Arm sockets, legs, walls and electronics of a 52 kg outdoor cargo drone all mount on this plate, 60 mm below a second one; we need 40 a year. In mm from the centreline, y aft, the sockets root at (±157,−345), aimed 34° forward of abeam, and (±160,−95), aimed 55° aft; at the root and 100 inboard each has M4 screws 42 off the arm's line, a 5 mm dowel on it and 6 mm tabs 5 to 32 off it, 22 mm bosses pass down 28 and 78 inboard, and an arm brings 313 N m. Other M4 screws: (±118,−469.5), (±183,−287), (±183,−165), (±174,−145), (±141,−33), (±149,−23), (±149,−11), (±154,17), (±174,17); M5 leg screws: 34 × 44 about (±153.7,−273.5), the 34 lying 43.3° forward of abeam; M3: (0,−254), (±52,−244), (±52,−180), (±28,−369), (±28,−401), (±75,−413), (±75,−451), (±106,−413), (±106,−451); wall tabs: (±187…189.5,−231…−173), (±124…126.5,−425…−400), (±25…55,−125.5…−124).

An arm's 313 N m reaches the two plates as a push and a pull. With 2.5 mm plates their mid-planes are 62.5 mm apart, so each carries 5.0 kN. Across one row of a socket, slots, screws and dowel leave 27 mm of a 96 mm width, or 68 mm², and the stress is 73 MPa. 6061-T6 sheet bears that easily.

Forty a year with this many holes suits laser cutting, which needs no tool. The outline follows the sockets and ends in two ears behind, which carry the rearmost screws; its corners are rounded to 5 mm. Tab slots are 0.3 mm larger than their tabs, so the tabs locate roughly and the dowels decide the position. For that reason the 5.05 mm dowel seats are reamed in a jig after cutting. The bosses get 22.5 mm holes. Anodising protects the plate outdoors.

The part in CadQuery (millimetres):

```python
"""Belly plate."""

import math
import cadquery as cq

CLEAR = {2.5: 2.9, 3: 3.4, 4: 4.5, 5: 5.5, 6: 6.6, 8: 8.4}
THIN, PLATE, THICK = 1.5, 2.5, 6
SLOT_PLAY = 0.3
NOSE_Y, BACK_Y = -478, -119
PLAN = [(130, NOSE_Y), (141, -426), (190, -333), (202, -143), (202, -97), (184, -70), (183, 16), (176, 26), (141, 26), (134, -41), (117, -66), (109, -78), (78, BACK_Y)]
CORNER = 12
CORNER_AT = (118, NOSE_Y + PLATE + CORNER / 2)
NOSE_X = CORNER_AT[0] + CORNER / 2
NOSE_TAB = (-425, -400)
LOBE_X = 17
SIDE_X = 187
SIDE_TAB = (-231, -173)
POST_D = 8
SIDE_POSTS = [(SIDE_X - POST_D / 2, -165), (SIDE_X - POST_D / 2, -287)]
BACK_WALL_Y = -124
BACK_TAB = (25, 55)
TAB_SPAN = (5, 32)
FRONT_ROOT = (157, -345)
FRONT_ANGLE = -34
REAR_ROOT = (160, -95)
REAR_ANGLE = 55
ROWS, ROW_Y = (0, -100), 42  # each arm's socket has two rows of tabs, with a screw at each end and a dowel in the middle
DOWEL_SEAT = 5.05
BOSS_D = 22
LOCK_X = -78
CATCH_X = -28
HORN_SCREWS = [(141, -33), (149, -23), (149, -11), (154, 17), (174, 17)]
CARGO_X = HORN_SCREWS[-1][0]
CARGO_Y = -64
CARGO_SPAN = 162
LEG_TOP = (149, -269)
LEG_BOLT = (17, 22)
LEG_OFFSET = 6.5  # the tube's end lies this far off the flange's middle
HOOP = [LEG_TOP, (290, -402)]
POWER_SCREWS = [(0, -254), (52, -244), (-52, -244), (52, -180), (-52, -180)]
TRAY_Y = -385
DAMPER_AT = (28, 16)
MODULE_X = (75, 106)
MODULE_Y = -432
MODULE_SCREW = 19
SIDES = (1, -1)


def both(points):
    """The points and their reflections across the centre plane."""
    return [(s * x, y) for s in SIDES for x, y in points]


def closed(half):
    """A whole outline from its right half."""
    return half + [(-x, y) for x, y in reversed(half) if x]


def place(root, angle, side):
    return cq.Location((side * root[0], root[1], 0), (0, 0, 1), angle if side > 0 else 180 - angle)


def point(place, x=0, y=0):
    return (place * cq.Location((x, y, 0))).toTuple()[0][:2]


ARMS = [place(FRONT_ROOT, FRONT_ANGLE, s) for s in SIDES] + [place(REAR_ROOT, REAR_ANGLE, s) for s in SIDES]
POSTS = both(SIDE_POSTS)
ROW_SCREWS = [point(arm, x, s * ROW_Y) for arm in ARMS for x in ROWS for s in SIDES]
DOWELS = [point(arm, x) for arm in ARMS for x in ROWS]
FLOOR_SCREWS = POSTS + ROW_SCREWS + both(HORN_SCREWS[:-1])
LEG_HEADING = math.degrees(math.atan2(HOOP[1][1] - HOOP[0][1], HOOP[1][0] - HOOP[0][0]))
LEG_SOCKETS = [place(LEG_TOP, LEG_HEADING, s) * cq.Location((LEG_OFFSET, 0, 0)) for s in SIDES]
SQUARE = [(1, 1), (1, -1), (-1, 1), (-1, -1)]
LEG_SCREWS = [point(socket, a * LEG_BOLT[0], b * LEG_BOLT[1]) for socket in LEG_SOCKETS for a, b in SQUARE]
CARGO_BOLTS = [(CARGO_X, CARGO_Y + s * CARGO_SPAN / 2) for s in SIDES]
DAMPERS = [(a * DAMPER_AT[0], TRAY_Y + b * DAMPER_AT[1]) for a, b in SQUARE]
MODULE_SCREWS = [(x, y + s * MODULE_SCREW) for x, y in both([(x, MODULE_Y) for x in MODULE_X]) for s in SIDES]
ARM_TABS = [arm * cq.Location((x, s * sum(TAB_SPAN) / 2, 0)) for arm in ARMS for x in ROWS for s in SIDES]


def slots(x0, x1, y0, y1):
    """The slots, one on each side, for tabs of these limits."""
    return (
        cq.Workplane("XY")
        .pushPoints(both([((x0 + x1) / 2, (y0 + y1) / 2)]))
        .rect(x1 - x0 + SLOT_PLAY, y1 - y0 + SLOT_PLAY)
        .extrude(PLATE)
    )


points = closed(PLAN)
outline = cq.Sketch().polygon(points + points[:1]).vertices().fillet(5)
lobes = (
    cq.Workplane("XY")
    .pushPoints(both([(LOBE_X, NOSE_Y)]))
    .rect(20, 10)
    .extrude(PLATE)
    .edges("|Z")
    .fillet(4)
)
plate = cq.Workplane("XY").placeSketch(outline).extrude(PLATE).union(lobes)

# Slots for the tabs of arm sockets and side walls, and the dowels' seats
plate = (
    plate.pushPoints(DOWELS).circle(DOWEL_SEAT / 2).cutBlind(PLATE)
    .pushPoints(ARM_TABS)
    .rect(THICK + SLOT_PLAY, TAB_SPAN[1] - TAB_SPAN[0] + SLOT_PLAY)
    .cutBlind(PLATE)
    .cut(slots(SIDE_X, SIDE_X + PLATE, *SIDE_TAB))
    .cut(slots(NOSE_X, NOSE_X + PLATE, *NOSE_TAB))
    .cut(slots(*BACK_TAB, BACK_WALL_Y - THIN, BACK_WALL_Y))
)

for places, d in [
    (FLOOR_SCREWS + both(CARGO_BOLTS + [CORNER_AT]), CLEAR[4]),
    ([point(arm, x) for arm in ARMS for x in (LOCK_X, CATCH_X)], BOSS_D + 0.5),
    (LEG_SCREWS, CLEAR[5]),
    (POWER_SCREWS + DAMPERS + MODULE_SCREWS, CLEAR[3]),
]:
    plate = plate.pushPoints(places).circle(d / 2).cutBlind(PLATE)

result = plate
```
